A flat rubbery tow line, 12 mm thick, holds two 5 mm wire ropes 18 mm apart. It enters a rigid steel end fitting 44 mm wide. When the line bends sideways, across its flat faces, all the bending gathers at the fitting's edge and would soon break the ropes. One of these parts lies on each flat face, at both ends of the line.

- Measured from its inner end, the fitting grips the first 35 mm. An M6 bolt passes through at 17 mm, on the centreline.
- Up to 5 mm of the fitting's thickness can be given up for it.
- The bend should begin gently and spread well beyond the fitting.
- Millions of small bends in seawater, with no sharp edge against the line.
- 40 a year.

This is a leaf spring whose stiffness must fade along its length. A taper in width does that from flat sheet. It is 36 mm wide where it is gripped and narrows to 10 mm at the tip, so the stiffness drops to 10/36, about 28%, or 26% with its edges rounded, before the line is left on its own.

The leaf is 190 mm long, of which 155 mm lies beyond the fitting. Acetal suits it: springy, indifferent to seawater and slippery against the line. At 3 mm thick, a bend of 150 mm radius strains its surface by 1.5 / 150 = 1%. Its fatigue life is still to be tested.

Laser cutting makes the outline and the 6.6 mm bolt hole in one pass, with no tool. The tip's corners are rounded to 4 mm so they don't dig into the line. That rounds the outline only: the laser leaves the edges between the faces and the cut sides square, and the one across the tip would chafe the line. A rounding cutter therefore takes these edges to a 1 mm radius along both sides and round the tip, on both faces, so that the leaf can go in either way up. The slight corner where the taper begins is eased to a 40 mm radius, so that the rounding runs on into the fitting without a break.

CAD program (CadQuery, mm):

```python
"""Stiffener leaf. From its root along y. It spreads the line's sideways bend, so that the ropes aren't bent sharply at the fitting's edge."""

import cadquery as cq

END_L = 120
END_SCREW_ZS = (71, 102)
JACKET_GAP = 85
LEAF, LEAF_T = (36, 10, 190), 3  # bend stiffeners: width at the root and the tip, length
LEAF_EDGE_R, LEAF_KNEE_R = 1, 40  # of the edges along the faces, so that none chafes the line; of the outline where the taper begins
CLEAR = {3: 3.4, 4: 4.5, 5: 5.5, 6: 6.6, 8: 9, 10: 11, 12: 13}


root, tip, length = LEAF
held = END_L - JACKET_GAP
outline = (
    cq.Sketch()
    .polygon([(root / 2, 0), (root / 2, held), (tip / 2, length), (-tip / 2, length), (-root / 2, held), (-root / 2, 0), (root / 2, 0)])
    .vertices(">Y")
    .fillet(4)
    .reset()
    .vertices(">>Y[1]")
    .fillet(LEAF_KNEE_R)
    .reset()
)
leaf = cq.Workplane("XY").placeSketch(outline).extrude(LEAF_T)
leaf = leaf.faces("|Z").edges("not <Y").fillet(LEAF_EDGE_R)  # all but the root's end
leaf = leaf.cut(
    cq.Workplane("XY")
    .center(0, END_SCREW_ZS[1] - JACKET_GAP)
    .circle(CLEAR[6] / 2)
    .extrude(LEAF_T)
)

result = leaf
```
